Between the roll drive's hub and the wrist fork of a welding robot, a hollow link has to span 273 mm and hold both in line and at the right angle to each other. Taking the hub's face as zero, the hub offers a Ø76 spigot 3 mm high, eight M6 threads on Ø106 and a Ø5 dowel at the bottom of that circle; the fork, at 273 mm, offers a Ø70 recess 4 mm deep, six M5 threads on Ø87 and a Ø4 dowel at the bottom. On each circle the threads are evenly spaced, and the dowel stands 5 mm out, midway between two of them. All the screws must be reached from outside. Inside, four leads lie in loose turns of about 45 mm outside diameter, while an emergency stop bends the hub end with about 200 N m and the drive twists it with up to 80 N m; 200 links a year are needed.

The link hangs far out on the arm, so it should be light. Cutting it from Ø122 bar would start with 8.7 kg of aluminium (122² × π / 4 × 276 × 2.7, with the 3 mm spigot) and turn most of it into chips. A cored A356 sand casting comes close to shape, and only the flanges, notches and holes are machined.

The middle is Ø72 outside and Ø60 inside, which clears the coiled leads. Its section modulus is about 19 cm³, so 200 N m gives some 11 N/mm². The 6 mm wall is therefore set more by casting than by strength.

At the hub end, eight notches 15 × 30 mm let the M6 screws enter from the side and go home along the axis. At the fork end the flange is 11 mm thick and Ø100, so the M5 heads sit beside the tube. A recess and a spigot centre the two ends, and a reamed hole in each takes the dowel.

CAD program (build123d, mm):

```python
"""Forearm tube: z = 0 on the hub's face, the fork toward +z; the link's bottom is toward -y."""

import functools
import math
from typing import NamedTuple
from build123d import *

FOREARM = 725
FIT = 0.04  # off a pilot's or shaft's diameter
RUN = 0.1  # off the diameter of the spigot that enters the fork
LEAD_IN = 0.5
STOCK = 3  # on cast faces that are machined
POINT = 0.3  # a drill's cone, in diameters
SLOT_PLAY = 0.5  # each way along a dowel's slot
THREAD = {2: 0.4, 2.5: 0.45, 3: 0.5, 4: 0.7, 5: 0.8, 6: 1, 8: 1.25, 10: 1.5, 12: 1.75, 16: 2}
CLEARANCE = {2: 2.4, 2.5: 2.9, 3: 3.4, 4: 4.5, 5: 5.5, 6: 6.6, 8: 9, 10: 11, 12: 13.5, 16: 18}
COUNTERBORE = {2: 4, 3: 6, 4: 8, 5: 9.5, 6: 11}
COUNTERSINK = {3: 6.8}
SIDES = {"+X": (1, 0, 0), "-X": (-1, 0, 0), "+Y": (0, 1, 0), "-Y": (0, -1, 0), "+Z": (0, 0, 1), "-Z": (0, 0, -1)}
DOWN = (Align.CENTER, Align.CENTER, Align.MAX)
CENTRE = ((0, 0),)


def polar(r, angle, about=(0, 0)):
    return (about[0] + r * math.cos(math.radians(angle)), about[1] + r * math.sin(math.radians(angle)))


def ring(circle, count, start=0, about=(0, 0)):
    return tuple(polar(circle / 2, start + 360 * k / count, about) for k in range(count))


def way(side):
    return 1 if side[0] == "+" else -1


def spot(side, level, point=(0, 0)):
    """A point on a face that looks to that side; the point's two numbers are the other two axes, in order."""
    a, b = point
    return {"X": (level, a, b), "Y": (a, level, b), "Z": (a, b, level)}[side[1]]


def facing(side, level, point=(0, 0)):
    return Plane(spot(side, level, point), x_dir=(0, 1, 0) if side[1] == "X" else (1, 0, 0), z_dir=SIDES[side])


class Cut(NamedTuple):
    """A machined feature that goes in from one side: face, spigot, pocket, keyway, slot, seat, lead-in, groove, drill, sink, countersink, ream, tap, or thread (in a bored hole)."""
    kind: str
    side: str
    level: float
    points: tuple
    d: float  # with a size: twice the corner radius
    depth: float
    inner: float = 0  # the hole that is there before; on a spigot, the spigot; on a countersink, its mouth
    size: tuple = None
    through: bool = False
    fine: float = 0  # the pitch of a fine thread
    line: object = None  # of a groove or slot: gives the face whose edge lies so far outside its middle

    @property
    def pitch(self):
        return self.fine or THREAD[self.d]


def faced(side, level, d, at=(0, 0), stock=STOCK, inner=0, size=None):
    return Cut("face", side, level + way(side) * stock, (at,), d, stock, inner, size)


class Pins(NamedTuple):
    """A pattern of dowels ISO 2338, pressed by half their length into one piece; the other piece slides over them."""
    points: tuple
    d: float
    length: float

    def reamed(self, side, level):
        return [Cut("ream", side, level, self.points, self.d, self.length / 2 + 0.5)]

    def slotted(self, side, level, play=FIT):
        """In the piece that slides over two dowels: a reamed hole places it on the second, and a slot that points at this hole clocks it on the first"""
        (first, second), (hole,) = self.points, self.reamed(side, level)
        x, y, _ = facing(side, level, first).to_local_coords(Vector(spot(side, level, second))).normalized() * SLOT_PLAY
        slot = Cut("slot", side, level, (first,), self.d + play, hole.depth, line=lambda out: hull((-x, -y), out, (x, y), out))
        return [hole._replace(points=(second,)), slot]

    def about(self, a, b):
        return self._replace(points=tuple((x + a, y + b) for x, y in self.points))

    def on(self, frame, side, level):
        """The dowels' places in a face on that level."""
        return [frame * facing(side, level - way(side) * self.length / 2, p).location for p in self.points]


class Bolts(NamedTuple):
    """A pattern of screws; grip is what lies between the head and the thread."""
    points: tuple
    size: float
    length: float
    grip: float
    standard: str = "ISO4762"

    def clear(self, side, level, sink=0):
        hole = Cut("drill", side, level - way(side) * sink, self.points, CLEARANCE[self.size], self.grip, through=True)
        if self.standard == "ISO10642":
            return [hole._replace(kind="countersink", inner=COUNTERSINK[self.size])]
        return [Cut("sink", side, level, self.points, COUNTERBORE[self.size], sink), hole] if sink else [hole]

    def tapped(self, side, level, through=0):
        depth = through or self.length - self.grip + 1.5 * THREAD[self.size] + 0.5
        return [Cut("tap", side, level, self.points, self.size, depth, through=bool(through))]

    def about(self, a, b):
        return self._replace(points=tuple((x + a, y + b) for x, y in self.points))

    def on(self, frame, side, level):
        """The screws' places, with their heads on that level."""
        return [frame * facing(side, level, p).location for p in self.points]


def outline(corners, plane=Plane.XY):
    """A face through corners (u, v); a third number rounds the corner, or chamfers it if it is negative."""
    corners, ends = [c for c, before in zip(corners, corners[-1:] + corners) if math.dist(c[:2], before[:2]) > 1e-6], []
    for k, corner in enumerate(corners):
        here, size = Vector(*corner[:2]), corner[2] if len(corner) > 2 else 0
        back, on = ((Vector(*corners[i % len(corners)][:2]) - here).normalized() for i in (k - 1, k + 1))
        half = math.radians(back.get_angle(on)) / 2
        cut = size / math.tan(half) if size > 0 else -size
        crown = here + (back + on).normalized() * (size / math.sin(half) - size) if size > 0 else None
        ends.append((here + back * cut, crown, here + on * cut))
    edges = []
    for (a, crown, b), (following, _, _) in zip(ends, ends[1:] + ends[:1]):
        if (b - a).length > 1e-6:
            edges.append(Edge.make_line(a, b) if crown is None else Edge.make_three_point_arc(a, crown, b))
        if (following - b).length > 1e-6:
            edges.append(Edge.make_line(b, following))
    face = Face(Wire(edges))
    return plane * (face if face.normal_at().Z > 0 else -face)


def turned(profile, at=Plane.XY, mode=Mode.ADD):
    """Revolves a profile of (radius, height) about the plane's normal."""
    revolve(at * outline(profile, Plane.XZ), Axis(at.origin, at.z_dir), mode=mode)


def hull(a, ra, b, rb, plane=Plane.XY):
    """Two circles and their tangents."""
    span = math.dist(a, b)
    heading, flare = math.degrees(math.atan2(b[1] - a[1], b[0] - a[0])), math.degrees(math.acos((ra - rb) / span))
    first = Edge.make_three_point_arc(polar(ra, heading + flare, a), polar(ra, heading + 180, a), polar(ra, heading - flare, a))
    second = Edge.make_three_point_arc(polar(rb, heading - flare, b), polar(rb, heading, b), polar(rb, heading + flare, b))
    return plane * Face(Wire([first, Edge.make_line(first @ 1, second @ 0), second, Edge.make_line(second @ 1, first @ 0)]))


def rounded_box(w, h, r, at=(0, 0), plane=Plane.XY):
    return outline([(at[0] + i * w / 2, at[1] + j * h / 2, r) for i, j in ((-1, -1), (1, -1), (1, 1), (-1, 1))], plane)


def cutter(cut):
    r, depth = cut.d / 2, cut.depth + (0.2 if cut.through else 0)
    with BuildPart() as tool:
        if cut.kind == "groove":
            extrude(cut.line(r), -depth)
            extrude(cut.line(-r), -depth, mode=Mode.SUBTRACT)
        elif cut.kind == "slot":
            extrude(cut.line(r), -depth)
        elif cut.kind == "lead-in" and cut.size:
            extrude(rounded_box(*(v + 2 * LEAD_IN for v in cut.size), r + LEAD_IN), -depth, taper=45)
        elif cut.size:
            extrude(rounded_box(*cut.size, r), -depth)
        elif cut.kind == "spigot":
            turned([(0, 0), (r, 0), (r, -depth), (cut.inner / 2, -depth), (cut.inner / 2, -STOCK, -LEAD_IN), (0, -STOCK)])
        elif cut.kind == "seat":
            turned([(0, 0), (r + LEAD_IN, 0), (r, -LEAD_IN), (r, -depth), (0, -depth)])
        elif cut.kind == "lead-in":
            turned([(0, 0), (r + LEAD_IN, 0), (r - LEAD_IN, -depth), (0, -depth)])
        elif cut.kind == "countersink":
            turned([(0, 0), (cut.inner / 2, 0), (r, r - cut.inner / 2), (r, -depth), (0, -depth)])
        elif cut.kind == "tap" and not cut.through:
            core, floor = r - cut.pitch / 2, depth + 2 * cut.pitch
            turned([(0, 0), (r, 0), (r, -depth), (core, -depth), (core, -floor), (0, -floor - 2 * core * POINT)])
        elif cut.kind in ("drill", "ream") and not cut.through:
            turned([(0, 0), (r, 0), (r, -depth), (0, -depth - cut.d * POINT)])
        else:
            Cylinder(r, depth, align=DOWN)
    return tool.part


def machined(cuts, turn=Location()):
    tools = [turn * facing(cut.side, cut.level, p).location * tool for cut in cuts for tool in [cutter(cut)] for p in cut.points]
    if tools:
        add(tools, mode=Mode.SUBTRACT)


def ridged(side, level, pull, half):
    """Trims a casting's face that lies along the pull to a ridge on the parting, down to the level at half its width."""
    out, along, slope = Vector(SIDES[side]), Vector(SIDES[pull]), math.tan(math.radians(1))
    crest = Vector(spot(side, level)) + out * half * slope
    for sign in (1, -1):
        split(bisect_by=Plane(crest, z_dir=out + along * sign * slope), keep=Keep.BOTTOM)


class Wave(NamedTuple):
    """Strain wave reducer with crossed roller bearing; the flange runs from z = 0, the output looks toward +z."""
    name: str
    flange: float
    flange_t: float
    rear: float
    back: float
    front: float
    nose: float
    output: float
    out: float
    spline: float
    shaft: float
    shaft_l: float
    bore: float
    case_bolts: Bolts
    out_bolts: Bolts
    ratio: int
    grams: int


ROLL_HD = Wave("hollow strain wave reducer size 25, 50:1, 39 Nm", 110, 14, 86, 12, 90, 26, 75, 42, 63, 34, 32, 24,
               Bolts(ring(102, 8, 0), 4, 25, 14), Bolts(ring(58, 8, 0), 5, 20, 12), 50, 1440)
ROLL_FACE = -75
HUB_R, HUB_L, HUB_RECESS, HUB_SPIGOT, SPIGOT_L = 62, 31, 3, 76, 3
HUB_Y = ROLL_FACE - ROLL_HD.out + HUB_RECESS
TUBE_CIRCLE = 106
TUBE_BOLTS, TUBE_PIN = Bolts(ring(TUBE_CIRCLE, 8, 22.5), 6, 20, 9), Pins(ring(TUBE_CIRCLE, 1, 270), 5, 10)  # a dowel in each flange carries the roll's zero to the fork
FORK_BACK = 307  # from the wrist centre
TUBE_Y = HUB_Y - HUB_L
TUBE_L = FOREARM + TUBE_Y - FORK_BACK
TUBE_R, TUBE_BORE_R, BULGE_R, BULGE_T = 36, 30, 50, 12
FORK_SPIGOT = 70
FORK_CIRCLE = 87
FORK_BOLTS, FORK_PIN = Bolts(ring(FORK_CIRCLE, 6), 5, 20, BULGE_T - 1), Pins(ring(FORK_CIRCLE, 1, 270), 4, 10)
TUBE = [(HUB_R - 1, -6), (HUB_R - 1, 7, 6), (TUBE_R + 2, 36, 40), (TUBE_R, 110, 200), (TUBE_R, TUBE_L - BULGE_T - 2, 2), (BULGE_R, TUBE_L - BULGE_T, 2), (BULGE_R, TUBE_L + 9)]
TUBE_ROOM = [(35, -36), (35, 8, 10), (TUBE_BORE_R, 30, 30), (TUBE_BORE_R, TUBE_L + 39)]
BACK_FACE_R, BACK_FACE_W = 37, 6  # the seat of the fork's screws
NOTCH_W, NOTCH_L = 15, 30
NOTCH_OFF, NOTCH_FLOOR = TUBE_BOLTS.points[0][1], TUBE_BOLTS.points[0][0] - 6
TUBE_CUTS = [
    faced("-Z", 0, 2 * HUB_R + 2, stock=6, inner=66),
    Cut("seat", "-Z", 0, CENTRE, HUB_SPIGOT, SPIGOT_L + 1, 70),
    *TUBE_BOLTS.clear("-Z", 0),
    *TUBE_PIN.reamed("-Z", 0),
    Cut("spigot", "+Z", TUBE_L + SPIGOT_L + STOCK, CENTRE, 2 * BULGE_R + 4, SPIGOT_L + STOCK, FORK_SPIGOT - RUN),
    *FORK_BOLTS._replace(grip=BULGE_T + 1).clear("+Z", TUBE_L),
    *FORK_PIN.reamed("+Z", TUBE_L),
    *[Cut("pocket", side, way(side) * HUB_R, tuple((s * NOTCH_OFF, TUBE_BOLTS.grip + NOTCH_L / 2) for s in (-1, 1)), 5.4, HUB_R - NOTCH_FLOOR, size=(NOTCH_W, NOTCH_L))
      for side in ("+X", "-X", "+Y", "-Y")],
]


def closed(profile):
    """A profile of (radius, height), shut along the axis."""
    return [(0, profile[0][1]), *profile, (0, profile[-1][1])]


def make_turned(profile, cuts=()):
    with BuildPart() as piece:
        turned(profile)
        machined(cuts)
    return piece.part


@functools.cache
def forearm_tube_casting():
    with BuildPart() as tube:
        turned(closed(TUBE))
        ridged("-Z", -STOCK, "+X", HUB_R)
        ridged("+Z", TUBE_L + SPIGOT_L + 2, "+X", BULGE_R)
    return tube.part


def forearm_tube_room():
    return make_turned(closed(TUBE_ROOM))


with BuildPart() as tube:
    add(forearm_tube_casting())
    add(forearm_tube_room(), mode=Mode.SUBTRACT)
    seat = TUBE_L - FORK_BOLTS.grip
    turned([(BACK_FACE_R, seat), (BACK_FACE_R, seat - BACK_FACE_W), (HUB_R, seat - BACK_FACE_W), (HUB_R, seat)], mode=Mode.SUBTRACT)
    machined(TUBE_CUTS)

result = tube.part
```
